In every cabinet section an upright earth bar of plated steel, 19 × 4.76 mm, has to be joined to a copper earth bus that runs across in front of it. Take x from the upright bar's broad face and y from the back of the bus, with heights from the bus's centreline: the upright bar is bolted at y 55.5, the bus at x 29, each with two 1/4-inch bolts at heights ±11. The sheet wall behind the bus has an opening 48 mm high that ends at x 43. The link must carry whatever fault current the upright bar can, without being its weak point; the yearly number is 2,000.

The two faces stand at right angles, so an L of copper strip joins them with a single bend. It is 3 mm thick and 44 mm high. Across the two 7 mm holes in a leg, (44 - 14) × 3 = 90 mm² of copper remains. The upright bar has 19 × 4.76 = 90 mm², but of steel, which conducts far worse, so the link is not the weak point.

The long leg lies on the upright bar and the short one behind the bus. Each ends 11 mm past its bolts, and the short one stops at x 40, 3 mm inside the wall's opening. With 44 mm of height the link also keeps 2 mm from the opening's upper and lower edges.

For 2,000 a year it is laser-cut from sheet and bent, which needs no die of its own, then tumbled and tinned for the joint to zinc-plated steel.

The part in CadQuery (millimetres):

```python
"""Ground link. x = 0 lies on the vertical ground bar, y = 0 on the back of the ground bus."""

import cadquery as cq

WIDTH = 508
CENTRE = WIDTH / 2
SHEET = 2
CLEAR_14 = 7  # hole for 1/4-20
RAIL_Y = 186
STAND_X = 143
GROUND_Y = RAIL_Y - SHEET
LINK_T, LINK_WIDTH, LINK_EDGE, LINK_BOLT_X = 3, 44, 11, 140
LINK_BOLT_RISE = [way * (LINK_WIDTH / 2 - LINK_EDGE) for way in (-1, 1)]
BLADE_T = 4.76
BLADE_Y = 239.5
BLADE_X = CENTRE - STAND_X - BLADE_T

t = LINK_T
x, y = LINK_BOLT_X - BLADE_X - BLADE_T, BLADE_Y - GROUND_Y

# Bent sheet; the inside radius is one thickness
link = (
    cq.Workplane("XY", origin=(0, 0, -LINK_WIDTH / 2))
    .moveTo(0, y + LINK_EDGE)
    .lineTo(0, 2 * t)
    .tangentArcPoint((2 * t, 0), relative=False)
    .lineTo(x + LINK_EDGE, 0)
    .lineTo(x + LINK_EDGE, t)
    .lineTo(2 * t, t)
    .tangentArcPoint((t, 2 * t), relative=False)
    .lineTo(t, y + LINK_EDGE)
    .close()
    .extrude(LINK_WIDTH)
)

# Bolt holes to the ground bar and to the ground bus
bar_holes = (
    cq.Workplane("YZ")
    .pushPoints([(y, z) for z in LINK_BOLT_RISE])
    .circle(CLEAR_14 / 2)
    .extrude(t)
)
bus_holes = (
    cq.Workplane("XZ", origin=(0, t, 0))
    .pushPoints([(x, z) for z in LINK_BOLT_RISE])
    .circle(CLEAR_14 / 2)
    .extrude(t)
)

result = link.cut(bar_holes).cut(bus_holes)
```
